- A drone's satellite receiver and compass need a clear view of the sky and distance from the motor currents. This part holds them up.
- Datum: axis of the arm tube that it stands on; heights are square to it.
- Foot below: a round socket of 8.1 mm bore, 13 mm deep, its floor at 19 mm.
- Receiver above: 28 g and 50 mm across, with a socket of 8.1 mm bore. It covers the top 7 mm of this part, and its body reaches 3 mm below this part's end.
- The canopy beside it rises to 65 mm, and the receiver's body must be above that.
- Motor leads run inside the arm. The compass should be at least 70 mm from the axis.
- The receiver's lead runs outside.
- Landing shocks of 3 g; wet. 2,000 a year.

The receiver weighs 28 g, so a 3 g landing puts under 1 N on it. A plain tube is ample. It must also be non-magnetic, because a compass sits on its end. Aluminium 6061-T6 tube, sawn to length, meets both needs without a tool.

The two sockets set the outside at 8 mm. The wall is 1.5 mm, and no holes are needed, since the lead runs outside and both ends can be glued.

Height sets the length. To lift the receiver's body past the canopy, the tube must reach 65 + 3 = 68 mm, which takes at least 49 mm from the socket's floor. At 61 mm long it ends at 80 mm. The receiver's body then clears the canopy's top by 12 mm, and the compass has its distance from the motor leads.

The model, in CadQuery:

```python
"""Mast, drawn lying along x. Its lower end, x = 0, stands on the foot socket's floor, 19 mm above the arm tube's axis."""

import cadquery as cq

MAST_D = 8
MAST_WALL = 1.5
MAST_L = 61

result = (
    cq.Workplane("YZ")
    .circle(MAST_D / 2)
    .circle(MAST_D / 2 - MAST_WALL)
    .extrude(MAST_L)
)
```
